This wheel takes 0.12 N m at stall in the middle of a wing servo's gear train, and hirers do stall it. A nine-tooth pinion (module 0.3, 20°, shift +0.5) turns it at 5.4 mm centres and 3:1, and it is itself fixed to another nine-tooth pinion of the same form, whose teeth are reduced to 3.01 mm across the tips where the wheel sits. Between the wheels above and below there is 1.8 mm of height, and the walls are 9.2 mm apart; one goes into each of 3,000 servos a year.

The stall torque gives 0.12 N m / 4.05 mm = 30 N at the teeth. The height leaves room for a 1 mm face with 0.4 mm of air on each side, so the load is 30 N per mm. Aluminium teeth of module 0.3 would yield under that. I use 16MnCr5, turned, broached, hobbed and case-hardened.

There are 27 teeth for the 3:1 ratio. Their shift of −0.5 cancels the pinion's, so the centres stay at 5.4 mm. The tip circle is 8.4 mm, 0.4 mm from each wall.

The 3.0 mm hole is a light press on the tips of the pinion's reduced teeth, which centre it. Three keys, 0.15 mm high, fill gaps between those teeth at 120° and carry the torque. A chamfer at one face helps the pinion in.

CAD program (build123d, mm):

```python
"""Third wheel."""

from math import acos, cos, pi, radians, sin, tan
from build123d import *

MODULE, PRESSURE_ANGLE = 0.3, 20  # the first stages too have the finest hob's module
BACKLASH = 0.01
CLOSE_BACKLASH = 0.006
SLOW_PINION, SLOW_WHEEL = (9, 0.5, 3.5, CLOSE_BACKLASH), (27, -0.5, 8.4, BACKLASH)
THIRD_FACE = 1
ROOT_ROUNDING = 0.2  # on the diameter
SLOW_SEAT = 3
SLOW_KEYS = 3
KEY_H = 0.15
PIN_CHAMFER = 0.1


def root_d(gear):
    teeth, shift, *_ = gear
    return MODULE * (teeth - 2.5 + 2 * shift)


def polar(radius, angle):
    return radius * cos(angle), radius * sin(angle)


def flank(gear, outer_d):
    """One involute flank from root to tip, as (radius, angle from the tooth's middle)."""
    teeth, shift, _, thinning = gear
    inner_d = root_d(gear) + ROOT_ROUNDING
    alpha = radians(PRESSURE_ANGLE)
    base = MODULE * teeth / 2 * cos(alpha)
    half = (pi / 2 + 2 * shift * tan(alpha) - thinning / MODULE) / teeth + tan(alpha) - alpha
    radii = [inner_d / 2 + (outer_d - inner_d) / 2 * k / 4 for k in range(5)]
    rolls = [acos(min(base / r, 1)) for r in radii]
    return [(r, half - tan(roll) + roll) for r, roll in zip(radii, rolls)]


def teeth_sketch(gear, outer_d=None):
    """Section of a spur gear with rounded roots and one tooth on +X."""
    teeth, _, tip, _ = gear
    points = flank(gear, outer_d or tip)
    (inner, at_root), (outer, at_tip) = points[0], points[-1]
    pitch = 2 * pi / teeth
    with BuildSketch() as section:
        with BuildLine():
            for middle in (k * pitch for k in range(teeth)):
                Spline([polar(r, middle - half) for r, half in points])
                ThreePointArc(polar(outer, middle - at_tip), polar(outer, middle), polar(outer, middle + at_tip))
                Spline([polar(r, middle + half) for r, half in reversed(points)])
                ThreePointArc(polar(inner, middle + at_root), polar(root_d(gear) / 2, middle + pitch / 2), polar(inner, middle + pitch - at_root))
        make_face()
    return section.sketch


def key_outlines(pinion, keys):
    """Corners of the pinion's tooth gaps that take its wheel's keys."""
    side = [(r, pi / pinion[0] - half) for r, half in flank(pinion, pinion[2])]
    gap = [*((r, -angle) for r, angle in side), *reversed(side)]
    return [[polar(r, pi / pinion[0] + 2 * pi * k / keys + angle) for r, angle in gap] for k in range(keys)]


def make_wheel(gear, face, seat, pinion, keys):
    """A wheel whose chamfered hole is centred on the tips of its pinion's stub teeth, and driven by keys between them."""
    with BuildPart() as wheel:
        extrude(teeth_sketch(gear), amount=face)
        with Locations((0, 0, face)):
            CounterSinkHole(seat / 2 - KEY_H, seat / 2 + PIN_CHAMFER, face, 90)
        with BuildSketch():
            Circle(seat / 2)
            for key in key_outlines(pinion, keys):
                Polygon(*key, align=None, mode=Mode.SUBTRACT)
        extrude(amount=face, mode=Mode.SUBTRACT)
    return wheel.part


WHEEL_3 = (SLOW_WHEEL, THIRD_FACE, SLOW_SEAT, SLOW_PINION, SLOW_KEYS)

result = make_wheel(*WHEEL_3)
```
